- Leads sound from a compression driver into a waveguide, without a step in the bore.
- Datum: the floor of the waveguide's socket; distances run back toward the driver.
- Socket: 93.5 mm bore, 9 deep; the passage at its floor is 86 mm across.
- Wall and backing plate from 17 to 36 mm, with a 104 mm hole. A foam ring of 95 mm bore, at 28.6 to 32 mm, must seal on the throat.
- Driver plate: front at 70 mm, 104 mm bore, 8 thick. The driver behind it has a ring exit, 98 mm outside.
- A tapered core on the driver stands in the middle and touches nothing.
- Goes in from behind and must come out again by hand.
- Load: sound pressure and seal forces. The driver may reach 105 °C (estimate).
- 400 a year.

Heat rules out ABS, so the throat is polycarbonate. At 400 a year a simple two-plate mould pays.

The bore widens from 86 to 98 mm over 76.5 mm, with walls of about 3 mm behind the nose. It must come out by hand, so nothing is glued to the waveguide. The front end is 93.2 mm across and slides into the socket. Ahead of it a nose of 89.6 mm carries an O-ring of 2.5 mm cord, squeezed to 1.95 mm, or 22%.

A collar of 118 mm stands 3.4 mm before the driver plate. A foam gasket there pushes the throat home and takes up tolerances. The last 6.5 mm of the barrel enter the plate's bore. The driver's face lies at 78 mm; a barrel that entered by only 3 mm would end 5 mm short of it, and in that gap the bore would jump to the plate's 104 mm. So the barrel runs on to 76.5 mm, with a bore of 98 mm, like the driver's exit, and an outside of 103 mm at its end; the 1.5 mm left are room for tolerances and heat. So that the bore does not jump there too, a ring of silicone foam fills them, 98 mm inside, 103 mm outside and 2.5 mm thick when free, stuck to the barrel's end. It is a piece of its own, which the model below leaves out.

The outside stays smooth as far as 40 mm, so that it passes the wall and the foam ring seals on it. Behind that, 20 tapered ribs stiffen barrel and collar. The mould parts behind the collar, and the plug end has 0.75° of draft.

The model, in FreeCAD:

```python
"""HF throat. The barrel round a wave core: smooth where it passes the bulkhead's seal, ribbed behind it.

The gasket on its collar keeps its nose on the floor of the waveguide's socket. With the driver plate off, it pulls out by hand."""

import math
import FreeCAD as App
import Part
from FreeCAD import Vector

POST_SEAT_Y = 137
HF_PLATE_Y = 283
HF_PLATE = (188, 304, 8)
RIB_START = 116
GUIDE_WALL = 3
GUIDE_WEDGE = (76, 76)
GUIDE_CONE = (8, 43, 49)
GUIDE_COLLAR = (118, 3)
GUIDE_RIBS = 20
GUIDE_SOCKET = (93.5, 9)
THROAT_PLAY = 0.3
THROAT_NOSE = (89.6, 3.2)
THROAT_DRAFT = 0.75
GUIDE_GAP = 3.4
DRIVER_GAP = 1.5  # from the barrel's end to the driver's face; a ring of silicone foam fills it


def tan(angle):
    return math.tan(math.radians(angle))


def turned(*profile):
    """Revolves a profile of (r, z) about z."""
    points = [Vector(r, 0, z) for r, z in profile]
    section = Part.Face(Part.makePolygon(points + points[:1]))
    return section.revolve(Vector(0, 0, 0), Vector(0, 0, 1), 360)


def throat_profile():
    """(r, z) of the bore and of the outside, each from the front; z is the waveguide's, and the floor of its socket lies at z = 76."""
    (_, r1, r2), knee, wall, seat = GUIDE_CONE, GUIDE_WEDGE[1], GUIDE_WALL, HF_PLATE_Y - POST_SEAT_Y - GUIDE_GAP
    collar, end, nose, pilot = seat - GUIDE_COLLAR[1], seat + GUIDE_GAP + HF_PLATE[2] - DRIVER_GAP, THROAT_NOSE[0] / 2, (GUIDE_SOCKET[0] - THROAT_PLAY) / 2
    step, mouth, draft = knee + THROAT_NOSE[1], knee + GUIDE_SOCKET[1], tan(THROAT_DRAFT)
    return ([(r1, knee), (r2, end)],
            [(nose - 0.4, knee), (nose - (step - knee - 0.4) * draft, knee + 0.4), (nose, step), (pilot - (mouth - step) * draft, step), (pilot, mouth),
             (r2 + wall - 0.8, collar), (GUIDE_COLLAR[0] / 2, collar), (GUIDE_COLLAR[0] / 2, seat), (r2 + wall - 0.2, seat), (r2 + wall - 0.5, end)])


bore, outside = throat_profile()
(foot, knee), (neck, collar) = outside[4:6]
root = foot + (neck - foot) * (RIB_START - knee) / (collar - knee)
throat = turned(*outside, *reversed(bore))
ends = [Part.makePolygon([Vector(r - 1, -w, z), Vector(r + high, -w, z), Vector(r + high, w, z), Vector(r - 1, w, z), Vector(r - 1, -w, z)])
        for r, z, high, w in ((root, RIB_START, 2, 0.6), (neck, collar, 6.5, 1.2))]
rib = Part.makeLoft(ends, True, True)
ribs = [rib.rotated(Vector(0, 0, 0), Vector(0, 0, 1), i * 360 / GUIDE_RIBS) for i in range(GUIDE_RIBS)]
throat = throat.fuse(ribs).removeSplitter()

result = throat
Part.show(result)
```
